The back of a swinging sewer-camera housing needs a cover that fitters can take off. The datum is the centre of the housing's rear face.

- Housing: aluminium, its rear face 58 mm round with flats 22 mm above and below centre. The opening is 38 × 31 mm. An O-ring groove, 1.15 mm deep for 1.5 mm cord, surrounds it with its centreline 2 mm outside the edge.
- Four M2 threads at 24.3 mm to each side and 7.5 mm above and below.
- The housing swings about an upright axis 27 mm ahead of this face, between fixed cheeks 22.5 mm above and below centre, and a fixed wall stands 44 mm behind that axis. Nothing may touch cheeks or wall.
- Gas inside at up to 1 bar; sewage outside.
- 400 a year.

The groove is already in the housing, so the lid can be a flat plate. I cut it by laser from 3 mm 6061, then drill and countersink the four screw holes in a jig.

Thickness is a matter of stiffness. The seal encloses about 42 × 35 mm, so 1 bar pushes with 147 N, or 37 N a screw. Taken as a strip between the screw rows, 48.6 mm apart, the plate sees 20 MPa and bows by about 0.05 mm. The O-ring is squeezed by 0.35 mm, so it stays tight.

The outline follows the housing: 57 mm round with flats at 22 mm. As it swings, its outer edge reaches √(28.5² + 30²) = 41.4 mm from the axis, which leaves 2.6 mm to the wall. Its flats pass the cheeks at 0.5 mm; the screws' play of 0.2 mm in their holes still leaves 0.3 mm. The screws are countersunk flush.

CAD program (build123d, mm):

```python
"""Lens lid."""

import math
from build123d import *

X, Y, Z = Vector(1, 0, 0), Vector(0, 1, 0), Vector(0, 0, 1)
SIDES = (-1, 1)  # left, right
CLEAR = {2: 2.4, 2.5: 2.9, 3: 3.4, 4: 4.5, 5: 5.5}
SINK = 2.24  # ISO 10642 head, in diameters
CAMERA_R = 43
LENS_FLAT = 22
LID_T = 3
LID_R = 28.5
LENS_LID_SCREWS = [(s * 24.3, t * 7.5) for s in SIDES for t in SIDES]


def facing(at, way, across=None):
    """The place at a point whose z points that way."""
    return Plane(origin=at, z_dir=way, x_dir=across).location


def outline(*corners):
    """A sketch through corners (u, v), or (u, v, radius) where one is rounded."""
    with BuildSketch() as s:
        Polygon(*(c[:2] for c in corners), align=None)
        for u, v, radius in (c for c in corners if len(c) > 2):
            fillet(s.vertices().sort_by_distance((u, v, 0))[0], radius)
    return s.sketch


def oblong(u0, u1, v0, v1, radius=0):
    more = (radius,) if radius else ()
    return outline((u0, v0, *more), (u1, v0, *more), (u1, v1, *more), (u0, v1, *more))


def disc(radius, *centres):
    with BuildSketch() as s:
        with Locations(*(centres or [(0, 0)])):
            Circle(radius)
    return s.sketch


def pad(sketch, axis, start, end, mode=Mode.ADD):
    """Extrudes a sketch along x (it is drawn in y, z), y (in x, z) or z (in x, y)."""
    plane, way = {"x": (Plane.YZ.offset(start), X), "y": (Plane.XZ.offset(-start), Y), "z": (Plane.XY.offset(start), Z)}[axis]
    extrude(plane.location * sketch, amount=abs(end - start), dir=way * math.copysign(1, end - start), mode=mode)


def trim(sketch, axis):
    pad(sketch, axis, -400, 400, Mode.INTERSECT)


def turned(*profile, mode=Mode.ADD):
    """Revolves corners (r, z) about z; a third number is a radius, or a chamfer if it is negative."""
    points = []
    for a, b, c in zip(profile[-1:] + profile[:-1], profile, profile[1:] + profile[:1]):
        if len(b) > 2 and b[2] < 0:
            points += [tuple(Vector(b[:2]) - (Vector(p[:2]) - Vector(b[:2])).normalized() * b[2])[:2] for p in (a, c)]
        else:
            points.append(b)
    revolve(Plane.XZ.location * outline(*points), Axis.Z, mode=mode)


def lathed(*profile):
    with BuildPart() as p:
        turned(*profile)
    return p.part


def drill(spots, way, *steps, sink=0):
    """Holes from the spots that way, in steps (diameter, depth); sink is the diameter of a 90 degree countersink."""
    profile, top = [(0, 0)], 0
    if sink:
        profile, top = [(0, 0), (sink / 2, 0)], (sink - steps[0][0]) / 2
    for d, depth in steps:
        profile, top = profile + [(d / 2, top), (d / 2, depth)], depth
    tool = lathed(*profile, (0, top))
    add([facing(spot, way) * tool for spot in spots], mode=Mode.SUBTRACT)


def countersink(spots, way, size, depth):
    drill(spots, way, (CLEAR[size], depth), sink=SINK * size)


with BuildPart() as p:
    pad(disc(LID_R), "z", 0, LID_T)
    trim(oblong(-CAMERA_R, CAMERA_R, -LENS_FLAT, LENS_FLAT), "z")
    countersink([(x, y, LID_T) for x, y in LENS_LID_SCREWS], -Z, 2, LID_T)

result = p.part
```
